Please design the cover for the round opening in the foot of a survey boat's leg. It hides six bolts and a cable plug, and should lie flush with the leg.

Take the upper face of the aluminium clamp ring inside the foot as zero, on the opening's axis. The opening is 92 mm across. The leg's sloping back crosses the axis 65.5 mm up and falls outward at 25.5°. The ring is 5 mm thick and has two M4 threads right through it, 34 mm either side of the axis, square to the slope's fall; clearance holes in the floor below give their screws another 4 mm. The bolt heads, 10 mm across and 6 high, stand on an 80 mm circle, one of them straight outward; the plug reaches 30 mm up.

It sees sun, rain and salt spray, and no working load. The foot drains by itself, so the cover needn't be watertight. It comes off whenever a hull is unplugged. We need 20 a year.

A flush cover on a sloping surface, fixed to a level ring far below, needs a slanting skin and two long posts. Printed in PA12 they are one piece, and 20 a year don't pay for a mould.

The skin is 3 mm thick and cut to the leg's 25.5° slope. Its outside is 91.4 mm, so it has 0.3 mm of play all round in the 92 mm opening. At the low outer edge its underside is still about 40 mm above the ring, clear of the plug at 30.

Two 13 mm posts stand on the ring at the M4 threads and pass between the bolt heads. The screw heads sit deep inside them, on seats 8 mm above the ring, so short M4 x 16 screws do and nothing stands out of the surface. The 7.6 mm wells above the seats guide the key.

The unscrewed cover lies flush with only 0.3 mm round it, too little to grip. So an 8 mm hole goes through the middle of the skin, and the bent end of a hex key lifts the cover out.

The wells are open to the sky and 57 mm deep. Without a drain they would hold salt water over stainless screws in aluminium threads, which may seize. So each post has a 6 mm drain hole through its wall, on the side away from the plug. It starts 0.5 mm above the seat, which stays whole under the screw head, and reaches 2.5 mm over the 4 mm high head. The threads still get damp, so the screws go in with marine grease.

CAD program (CadQuery, mm):

```python
"""Foot cap."""

import math
import cadquery as cq

SWIVEL_R = 890  # from the boat's centre to the opening's axis
KEEL_Z = 105  # the hull's bottom over the ground, ashore
SHELL_H, DECK_H = 225, 55  # heights of the hull's lower and upper parts
SEAM_Z = KEEL_Z + SHELL_H
HOUSING_TOP = DECK_H + 2
FLANGE_Z = HOUSING_TOP + 2
FLANGE_T = 8
NECK_TOP = FLANGE_Z + FLANGE_T + 10
SHOULDER_Z = SEAM_Z + 302
CORNER_R = 566
LEG_BACK = 25.5
FOOT_FLOOR_Z = SEAM_Z + NECK_TOP
CAP_D, CAP_SCREWS, CAP_SEAT = 92, [(0, -34), (0, 34)], 8
CAP_LIFT_D, CAP_DRAIN_D = 8, 6
CLAMP_T = 5
CLEAR = {3: 3.4, 4: 4.5, 5: 5.5, 6: 6.6, 8: 9.0}


def tan(angle):
    return math.tan(math.radians(angle))


def leg_back(x):
    return SHOULDER_Z - (x - CORNER_R) * tan(LEG_BACK)


def make_foot_cap():
    """Closes the foot flush over the bolts and the plug; its two posts stand on the clamp ring."""
    slope = math.radians(LEG_BACK)
    back = cq.Plane(
        origin=(0, 0, leg_back(SWIVEL_R) - FOOT_FLOOR_Z - CLAMP_T),
        xDir=(math.cos(slope), 0, -math.sin(slope)),
        normal=(math.sin(slope), 0, math.cos(slope)),
    )
    above = cq.Workplane(back).workplane(offset=-3).rect(300, 300).extrude(150)
    below = cq.Workplane(back).rect(300, 300).extrude(-150)
    posts = cq.Workplane("XY").pushPoints(CAP_SCREWS).circle(6.5).extrude(100)

    cap = (
        cq.Workplane("XY")
        .circle(CAP_D / 2 - 0.3)
        .extrude(100)
        .intersect(above)
        .union(posts)
        .intersect(below)
    )
    cap = cap.cut(cq.Workplane("XY").pushPoints(CAP_SCREWS).circle(CLEAR[4] / 2).extrude(CAP_SEAT))
    cap = cap.cut(cq.Workplane("XY", origin=(0, 0, CAP_SEAT)).pushPoints(CAP_SCREWS).circle(7.6 / 2).extrude(100))
    cap = cap.cut(cq.Workplane("XY").circle(CAP_LIFT_D / 2).extrude(100))  # a hex key hooks in here
    for x, y in CAP_SCREWS:  # drain the wells outward; the screws go in with marine grease
        drain = (
            cq.Workplane("XZ", origin=(x, y, CAP_SEAT + 0.5 + CAP_DRAIN_D / 2))
            .circle(CAP_DRAIN_D / 2)
            .extrude(-math.copysign(7, y))
        )
        cap = cap.cut(drain)
    return cap


result = make_foot_cap()
```
